A gearbox's output bearing needs a part that holds its cup, sets its preload and carries the shaft seal. Let z = 0 be the outer face of the 42 mm cup, with z pointing out of the gearbox. The bearing's inner ring, 29.5 mm across, turns flush with that face. The housing offers an M44 x 0.75 thread that ends with its pilot at z = 3.5, and the customer's plate surrounds everything beyond with a 50 mm bore. A 22 mm shaft land passes through and drops to 16 mm at z = 7, where a pulley may sit. The seal is 22 x 32 x 5. The cup pushes outward with about 850 N, and the preload must be adjustable from outside by a few tenths of a millimetre. Hose spray reaches the front. Quantity: 1,500 a year.

An adjustable preload suggests a screwed ring. I turn it from C45 steel, mill the spanner recesses and blacken it. The thread is 3 mm long with a lead-in chamfer. Even if only half of the 2.4 mm of full thread carries in shear, 850 N gives about 5 MPa.

The rim is 49.6 mm across, so it stays inside the plate's bore. It begins at z = 4.2, 0.7 mm clear of the pilot, and that gap is the travel for setting the preload. The whole ring ends at z = 6.5, below the shaft's shoulder.

On the bearing side a recess of 37.5 mm, 0.6 deep, keeps the ring off the turning inner race, so only the cup is pressed. The seal's 32 mm bore is open to the front with a chamfer and stops on a lip of 29 mm. Three recesses, 3.5 mm wide and 1.5 deep, take a pin spanner. The ring alone neither holds its setting nor keeps spray out of the M44 thread. So the clean thread gets anaerobic thread lock all round, and the preload is set before it cures.

CAD program (FreeCAD, mm):

```python
"""Front retainer."""

import FreeCAD as App
import Part
from FreeCAD import Vector

EDGE = 0.4
FRONT_BEARING = (25, 42, 12)
OUTPUT_SEAL = (22, 32, 5)
FLANGE_AT = 35
FLANGE_T = 8
PILOT_H = 5
FLANGE_TOP = FLANGE_AT + FLANGE_T
PILOT_TOP = FLANGE_TOP + PILOT_H
FRONT_BEARING_AT = 32.5
RETAINER_AT = FRONT_BEARING_AT + FRONT_BEARING[2]
THREAD = 44
RETAINER_D, RETAINER_H, RETAINER_CHAMFER, RETAINER_TRAVEL = 49.6, 6.5, 0.8, 0.7  # its rim stands clear of the pilot, so that it can preload the bearings
RETAINER_RIM_AT = PILOT_TOP + RETAINER_TRAVEL - RETAINER_AT
RETAINER_NECK, RETAINER_NECK_AT, RETAINER_LIP, OUTPUT_SEAL_AT = 42.9, RETAINER_RIM_AT - 1.2, 29, 1.35
RETAINER_RECESS, RETAINER_RECESS_DEPTH = 37.5, 0.6  # clears the bearing's cage
NOTCHES, NOTCH_W, NOTCH_AT, NOTCH_DEPTH = 3, 3.5, 23, 1.5  # for a pin spanner


def turned(*corners):
    """A solid about z, from the (diameter, z) corners of its outline."""
    points = [Vector(d / 2, 0, z) for d, z in corners]
    outline = Part.makePolygon(points + points[:1])
    return Part.Face(outline).revolve(Vector(0, 0, 0), Vector(0, 0, 1), 360)


seal = OUTPUT_SEAL[1]
retainer = turned(
    (RETAINER_NECK, 0),
    (THREAD, (THREAD - RETAINER_NECK) / 2),
    (THREAD, RETAINER_NECK_AT),
    (RETAINER_NECK, RETAINER_NECK_AT),
    (RETAINER_NECK, RETAINER_RIM_AT),
    (RETAINER_D, RETAINER_RIM_AT),
    (RETAINER_D, RETAINER_H - RETAINER_CHAMFER),
    (RETAINER_D - 2 * RETAINER_CHAMFER, RETAINER_H),
    (seal + 2 * EDGE, RETAINER_H),
    (seal, RETAINER_H - EDGE),
    (seal, OUTPUT_SEAL_AT),
    (RETAINER_LIP, OUTPUT_SEAL_AT),
    (RETAINER_LIP, RETAINER_RECESS_DEPTH),
    (RETAINER_RECESS, RETAINER_RECESS_DEPTH),
    (RETAINER_RECESS, 0),
)
floor = RETAINER_H - NOTCH_DEPTH
notch = Part.makeCylinder(NOTCH_W / 2, NOTCH_DEPTH, Vector(NOTCH_AT, 0, floor))
notch = notch.fuse(
    Part.makeBox(2 * NOTCH_W, NOTCH_W, NOTCH_DEPTH, Vector(NOTCH_AT, -NOTCH_W / 2, floor))
).removeSplitter()
notches = [
    notch.rotated(Vector(0, 0, 0), Vector(0, 0, 1), i * 360 / NOTCHES)
    for i in range(NOTCHES)
]

result = retainer.cut(notches).removeSplitter()
Part.show(result)
```
